- Front grip of an air engraving pen. It holds the needle's guide in line with the barrel and lets the spent air out round it.
- Datum: the barrel's front shoulder; positions run forward.
- Barrel: M13 × 0.75 spigot, 15 mm long.
- Guide, pushed in from behind: press land 7.025 mm across from 25 to 28.5 mm; 6.3 mm across ahead of that; collar 9 mm across, seated at 24 mm. Its two flats carry the air past land and collar.
- Rubber deflector ring on the guide, 9.7 mm across: rear side at 32.9 mm. Air must escape behind it.
- Spring: 7 mm across, between 7.3 and 22 mm.
- Fingers hold this piece, with oily hands. It comes off without tools to change the needle.
- 20 mm thick at most.
- 5,000 a year.

The needle runs true only if the guide's bore and the barrel's thread share an axis, so both are cut in one chucking. The piece is turned from free-cutting steel and chromed.

The 7 mm guide bore is 8.5 mm long. Behind it a 10 mm chamber leaves a step at 24 mm that stops the guide's collar. Ahead of the press land, the bore is 0.35 mm clear of the guide all round for the exhaust. The mouth ends at 32.5 mm, 0.4 mm short of the deflector ring, and the air leaves through that gap.

A diamond knurl, 16 mm across and 15 mm long, gives grip for writing and for unscrewing. Ahead of it the outside narrows from 15.4 to 8 mm over 12 mm, to open the view.

Two things are traded away. The thread has no lock, so it is only hand tight, and the mouth's lip is 0.5 mm thick at its edge.

The model, in CadQuery:

```python
"""Nose. Its mouth is at z = 0, and z runs back to the barrel's shoulder at 32.5: the brief's positions are 32.5 - z."""

import math

import cadquery as cq

EDGE = 0.3                                   # from the knurl's end to the rear face
PITCH = 0.75
NOSE_THREAD = 13
KNURL_PITCH, KNURL_DEPTH = 1.25, 0.25        # diamond knurls; the pitch is along the axis
NOSE_X = 11.5
JOINT_X = 44
GRIP_D = 16
NOSE_L = JOINT_X - NOSE_X
MOUTH_D, BAND_D, CONE_L = 8, 15.4, 12
NOSE_KNURL_L, NOSE_TEETH = 15, 40
NOSE_KNURL_Z = NOSE_L - EDGE - NOSE_KNURL_L
GUIDE_BORE, GUIDE_BORE_L, CHAMBER_D = 7, 8.5, 10
NOSE_TAP_L, NOSE_CORE_L = 16.5, 18


def tapped(d, z, depth):
    """Rows of an inside thread that is tapped from the rear face at z."""
    return [(d - PITCH, z - depth), (d, z - depth), (d, z)]


def section(rows):
    """The half section between an outline and the axis."""
    points = [(0, rows[0][1])] + [(d / 2, z) for d, z in rows] + [(0, rows[-1][1])]
    return cq.Workplane("XZ").polyline(points).close()


def diamond_knurl(d, teeth, z, length):
    """A round of pyramids, on a grid of half pitches: j goes round, k along."""
    rows = round(2 * length / KNURL_PITCH)

    def node(j, k):
        r = d / 2 - (j + k) % 2 * KNURL_DEPTH
        a = math.pi * j / teeth
        return cq.Vector(r * math.cos(a), r * math.sin(a), z + k * KNURL_PITCH / 2)

    def facet(*nodes):
        return cq.Face.makeFromWires(cq.Wire.makePolygon([node(j, k) for j, k in nodes], close=True))

    peaks = [(j, k) for k in range(rows + 1) for j in range(k % 2, 2 * teeth, 2)]
    flanks = [
        facet((j, k), (j + side, k), (j, k + up))
        for j, k in peaks
        for side in (-1, 1)
        for up in (-1, 1)
        if 0 <= k + up <= rows
    ]
    ends = [facet(*((j, k) for j in range(2 * teeth))) for k in (0, rows)]
    return cq.Solid.makeSolid(cq.Shell.makeShell(flanks + ends))


NOSE_OUTSIDE = [(MOUTH_D, 0), (BAND_D, CONE_L), (BAND_D, NOSE_L)]
NOSE_BORES = [
    (GUIDE_BORE, GUIDE_BORE_L),
    (CHAMBER_D, GUIDE_BORE_L),
    (CHAMBER_D, NOSE_L - NOSE_CORE_L),
    (NOSE_THREAD - PITCH, NOSE_L - NOSE_CORE_L),
]

bores = section(
    [(GUIDE_BORE, 0), *NOSE_BORES, *tapped(NOSE_THREAD, NOSE_L, NOSE_TAP_L)]
).revolve(360, (0, 0, 0), (0, 1, 0))

nose = (
    section(NOSE_OUTSIDE)
    .revolve(360, (0, 0, 0), (0, 1, 0))
    .union(cq.Workplane(obj=diamond_knurl(GRIP_D, NOSE_TEETH, NOSE_KNURL_Z, NOSE_KNURL_L)))
    .cut(bores)
)

result = nose
```
